In a finger linkage, this piece keeps two parallel pivots 46 mm apart: a 6 mm pin and a 9 mm stub. On the stub it has 4.1 mm of axial room, between a spacer 16 mm across and a steel washer 11 mm across, and a similar washer holds it on the pin. It turns freely on both, dry, and works as one of a pair that shares a brief 10 N push along the pivots' axes, so 5 N acts on it at the stub. The frame may be left at 60 °C in a car. We need 400 a year.

With 5 N acting square to its face, this is a small cantilever, so I want the material's strength along its length. Printed flat in ABS, the layers run that way; the eyes are then drilled to size in a jig.

It is 3.6 mm thick, which leaves 0.5 mm of float on the stub. The bores are 6.4 and 9.4 mm, 0.4 mm over their pivots, with chamfered mouths. The large end is 16.4 mm across, to cover the spacer. The small end is 9.6 mm, and the sides sweep in to 6.3 mm between them.

The worst plain section is 8 mm from the small eye and 7.2 mm wide: 5 × 38 / 15.6 mm³ = 12 MPa, against about 35 MPa for a brief load. The small eye has only 1.6 mm of wall on each side, so a sample must show how much bending reaches it.

The model, in CadQuery:

```python
"""Link. A flat dog-bone on z = 0: the small eye at the origin, the large eye along y."""

import math
import cadquery as cq

PLAY = 0.4  # on the diameter of each pivot
LEAD_IN = 0.3
LINK_LENGTH, LINK_T = 46, 3.6
BIG_END_R, SMALL_END_R, WAIST_R = 8.2, 4.8, 80
STUB_D = 9
STUB_HOLE = STUB_D + PLAY
PIN_D = 6
PIN_HOLE = PIN_D + PLAY

big, small = BIG_END_R + WAIST_R, SMALL_END_R + WAIST_R
waist_y = (LINK_LENGTH**2 + small**2 - big**2) / (2 * LINK_LENGTH)
centre, eye = cq.Vector(math.sqrt(small**2 - waist_y**2), waist_y), cq.Vector(0, LINK_LENGTH)
low, high = centre * (SMALL_END_R / small), eye + (centre - eye) * (BIG_END_R / big)
waist_x = centre.x - WAIST_R

link = (
    cq.Workplane("XY")
    .moveTo(low.x, low.y)
    .threePointArc((waist_x, waist_y), (high.x, high.y))
    .threePointArc((0, LINK_LENGTH + BIG_END_R), (-high.x, high.y))
    .threePointArc((-waist_x, waist_y), (-low.x, low.y))
    .threePointArc((0, -SMALL_END_R), (low.x, low.y))
    .close()
    .moveTo(0, 0)
    .circle(PIN_HOLE / 2)
    .moveTo(0, LINK_LENGTH)
    .circle(STUB_HOLE / 2)
    .extrude(LINK_T)
)
link = link.edges("%CIRCLE").filter(lambda edge: edge.IsClosed()).chamfer(LEAD_IN)

result = link
```
